Design the upright of a robot's stand, 300 a year. It is welded between a 500 mm square floor plate, whose top is 15 mm above the floor, and a 356 x 384 mm top plate, whose underside is 620.5 mm above the floor, all on one vertical axis. The top plate has a 240 x 260 mm opening that must stay clear, M16 threads at ±160 and ±172 mm, and a dowel hole whose edge comes within 157 mm of the axis along the 356 mm side. The robot's arm reaches 2 m. In daily work it tilts the stand by up to 5 kN m; a crash brings 17 kN m of tilt and 7.6 kN m of twist.

A closed square section resists both tilt and twist, and can be bought as tube, so the only operation is a saw cut at 605.5 mm. S235 welds to both plates.

The top plate settles the width. At 300 mm outside, the wall stands 7 mm clear of the nearest hole, which leaves room for the weld, and the 288 mm inside surrounds the 240 x 260 opening.

With a 6 mm wall and the tube's rounded corners the section modulus is about 664,000 mm³, so the crash gives 17 kN m / 664,000 mm³ = 26 MPa in bending, or about 35 across the corners. The twist adds 7.6 kN m / (2 × 294² × 6 mm³) = 7 MPa in shear. Strength is plentiful; stiffness is what the width buys. Under 5 kN m the top turns by 5×10⁶ × 605 / (210,000 × 9.96×10⁷) = 0.00014 rad, or 0.3 mm at the end of a 2 m arm.

CAD program (CadQuery, mm):

```python
"""Pedestal column. z = 0 is its lower end, on the floor plate, 15 above the floor."""

import cadquery as cq

PEDESTAL_H = 640
COLUMN_W, COLUMN_WALL = 300, 6
FLOOR_PLATE_T = 15
TOP_PLATE_T = 19.5
COLUMN_L = PEDESTAL_H - FLOOR_PLATE_T - TOP_PLATE_T

bore = (
    cq.Workplane("XY")
    .rect(COLUMN_W - 2 * COLUMN_WALL, COLUMN_W - 2 * COLUMN_WALL)
    .extrude(COLUMN_L)
    .edges("|Z")
    .fillet(COLUMN_WALL)
)

column = (
    cq.Workplane("XY")
    .rect(COLUMN_W, COLUMN_W)
    .extrude(COLUMN_L)
    .edges("|Z")
    .fillet(2 * COLUMN_WALL)
    .cut(bore)
)

result = column
```
